- Spacer at a corner of a sack gripper. It holds a lower plate 92 mm below an upper one, leaving room for hooks between them.
- Both plates are 12 mm aluminium with a 9 mm hole on the post's axis; the lower hole is countersunk.
- If the gripper is set down crookedly on a stack, one post may take the arm's whole rated load, 2.06 kN. Sideways it sees about 150 N.
- The lower plate comes off for cleaning.
- Dust, no rust allowed; mass counts against payload.
- 1,200 a year, so little work on each.

A piece of 25 mm square 6061 bar, sawn to 92 mm, does the job with two cuts and two tapped holes. Square bar needs no turning, and its flat sides can be held by a spanner while the screws are tightened.

Strength is no issue: 2,060 N on the 575 mm² beside the thread is 3.6 MPa. The section is chosen for its ends. It leaves 8.5 mm of metal round an M8 thread and a broad face that keeps the plates square to each other.

Each end is tapped M8, 22 mm deep. A 25 mm screw through a 12 mm plate uses 13 mm of that, so it never bottoms. Separate threads let the lower plate come off while the upper joint stays tight.

CAD program (CadQuery, mm):

```python
"""Post."""

import cadquery as cq

DECK_TOP = -412
SOLE_TOP = -516
GRIP_PLATE = 12
POST = 25
POST_LENGTH = DECK_TOP - GRIP_PLATE - SOLE_TOP

result = (
    cq.Workplane("XY")
    .box(POST, POST, POST_LENGTH, centered=(True, True, False))
    .faces("<Z").workplane().hole(8, 22)
    .faces(">Z").workplane().hole(8, 22)
)
```
